We need the gear that turns a toy motor's drive through a right angle: 3:1 down from the motor, then 4:1 to the next wheel. 200,000 a year.

- Datum: this gear's axis is z; the motor's axis crosses it square at z 0.
- Motor pinion: acetal, 10 teeth, module 0.5, tip 6.2 mm. Its teeth lie 5.8 to 10.3 mm from this axis. The motor shaft ends 2.7 mm from it.
- Next wheel: acetal, 40 teeth, module 0.5, 12.55 mm away, z −8.4 to −5.4. Beyond z −5.4 its hub is 6.5 mm thick.
- Turns free on a fixed 2 mm steel pin between plastic faces at z −9.55 and 7.15.
- 1,200 rpm; 2 mN m running, 6 mN m when a child holds a leg. Greased.

Both mating gears are acetal, so this one is moulded in PA6: unlike plastics run more quietly and wear less against each other.

Thirty teeth stand on the face of a 17.3 mm disc, between 7.4 and 8.5 mm radius. A larger disc would touch the next gear's hub, which is 0.65 mm away. The ten-tooth pinion for the next stage is moulded on behind, 4.8 mm long, so it overlaps the 3 mm wheel at both ends. At 6 mN m its teeth carry only 6 / 2.5 = 2.4 N.

A slim hub, 4.2 mm thick, runs on to z 6.8. It passes 0.6 mm under the end of the motor shaft and gives the gear 16.3 mm of bearing length against tilting.

The crown mesh pushes the gear toward −z. End play is therefore 0.05 mm on that side, which holds the tooth depth, and 0.35 mm on the other, where damp nylon can swell. The bore is 2.15 mm.

CAD program (build123d, mm):

```python
"""Crown gear."""

import math
from build123d import *

RIB_DRAFT = 0.5
MODULE = 0.5
PRESSURE_ANGLE = 20
BACKLASH = 0.05
PINION_TEETH = 10
CROWN_TEETH = 30
PINION_SHIFT, PINION_TIP_D, WHEEL_SHIFT, WHEEL_ADDENDUM, DEDENDUM = 0.35, 6.2, -0.25, 1.15, 1.4
PIN_D = 2
CLOSE_FIT = 0.15
CROWN_RING, CROWN_FLANKS = (7.4, 8.5), [(0.43, 1.1), (0.25, 1.66)]  # tooth width at tip and root, inside and outside
CROWN_Z = dict(end=-9.5, back=-4.7, root=-3.25, tip=-2.2, hub=6.8)


def slope(degrees):
    return math.tan(math.radians(degrees))


def polar(radius, degrees, at=(0, 0)):
    return at[0] + radius * math.cos(math.radians(degrees)), at[1] + radius * math.sin(math.radians(degrees))


def contour(corners, grow=0.0, z=0.0):
    """An outline as a wire at the height z, moved outward by grow."""
    points = [Vector(c[0], c[1], z) for c in corners]
    sense = math.copysign(1, sum(a.cross(b).Z for a, b in zip(points, points[1:] + points[:1])))
    turns = []
    for k, point in enumerate(points):
        a, b = (point - points[k - 1]).normalized(), (points[(k + 1) % len(points)] - point).normalized()
        bend, inward = math.atan2(a.cross(b).Z, a.dot(b)), (b - a).normalized()
        convex = math.copysign(1, bend) * sense
        point -= inward * (convex * grow / math.cos(bend / 2))
        if radius := sum(corners[k][2:]):
            radius = max(radius + convex * grow, 0.2)
            reach = radius * math.tan(abs(bend) / 2)
            turns.append((point - a * reach, point + inward * (radius / math.cos(bend / 2) - radius), point + b * reach))
        else:
            turns.append((point,))
    edges = []
    for turn, following in zip(turns, turns[1:] + turns[:1]):
        if len(turn) > 1:
            edges.append(Edge.make_three_point_arc(*turn))
        edges.append(Edge.make_line(turn[-1], following[0]))
    return Wire(edges)


def pin(at, d, z0, z1, draft=RIB_DRAFT):
    """A round pin of the diameter d at z0. It narrows toward z1 by the draft."""
    plane, length = Plane((*at, z0), x_dir=(0.6, 0.8, 0), z_dir=(0, 0, z1 - z0)), abs(z1 - z0)
    return Solid.make_cone(d / 2, d / 2 - length * slope(draft), length, plane) if draft else Solid.make_cylinder(d / 2, length, plane)


def spun(points, at=(0, 0)):
    """A solid of revolution about Z from corners (radius, z, rounding)."""
    return Pos(*at) * Rot(0, 0, 127) * Solid.revolve(Plane.XZ * Face(contour(points)), 360, Axis.Z)


def toothed(teeth):
    """The section of an involute spur gear with a tooth on +X."""
    shift = PINION_SHIFT if teeth == PINION_TEETH else WHEEL_SHIFT
    pitch = MODULE * teeth / 2
    base, root = pitch * math.cos(math.radians(PRESSURE_ANGLE)), pitch + MODULE * (shift - DEDENDUM)
    tip = PINION_TIP_D / 2 if teeth == PINION_TEETH else pitch + MODULE * (shift + WHEEL_ADDENDUM)
    involute = lambda r: math.tan(a := math.acos(min(base / r, 1))) - a
    half = lambda r: math.degrees((MODULE * (math.pi / 2 + 2 * shift * slope(PRESSURE_ANGLE)) - BACKLASH) / (2 * pitch) + involute(pitch) - involute(r))
    start, edges = max(base, root), []
    flank = [start, (start + tip) / 2, tip]
    for k in range(teeth):
        at = lambda r, way, tooth=k: polar(r, 360 * tooth / teeth + way * half(r))
        edges += [Edge.make_three_point_arc(*(at(r, -1) for r in flank)), Edge.make_line(at(tip, -1), at(tip, 1)), Edge.make_three_point_arc(*(at(r, 1) for r in flank[::-1]))]
        if start - root > 0.05:
            edges += [Edge.make_line(at(start, 1), at(root, 1)), Edge.make_line(at(root, 1), at(root, -1, k + 1)), Edge.make_line(at(root, -1, k + 1), at(start, -1, k + 1))]
        else:
            edges.append(Edge.make_line(at(start, 1), at(start, -1, k + 1)))
    return Face(Wire(edges))


def teeth_between(teeth, z0, z1):
    return Solid.extrude(Pos(0, 0, z0) * toothed(teeth), (0, 0, z1 - z0))


def bore(d, z0, z1, at=(0, 0), lead=0.3):
    """A straight bore with a lead-in at each end."""
    return spun([(0, z0), (d / 2 + lead, z0), (d / 2, z0 + lead), (d / 2, z1 - lead), (d / 2 + lead, z1), (0, z1)], at)


z = CROWN_Z
ends = [Wire.make_polygon([(r, -root / 2, z["root"]), (r, root / 2, z["root"]), (r, tip / 2, z["tip"]), (r, -tip / 2, z["tip"])]) for r, (tip, root) in zip(CROWN_RING, CROWN_FLANKS)]
with BuildPart() as gear:
    add(teeth_between(PINION_TEETH, z["end"], z["back"]))
    add([pin((0, 0), 2 * CROWN_RING[1] + 0.3, z["back"], z["root"], 0), pin((0, 0), 4.2, z["root"], z["hub"])])
    with PolarLocations(0, CROWN_TEETH):
        add(Solid.make_loft(ends, ruled=True))
    add(bore(PIN_D + CLOSE_FIT, z["end"], z["hub"], lead=0.15), mode=Mode.SUBTRACT)

result = gear.part
```
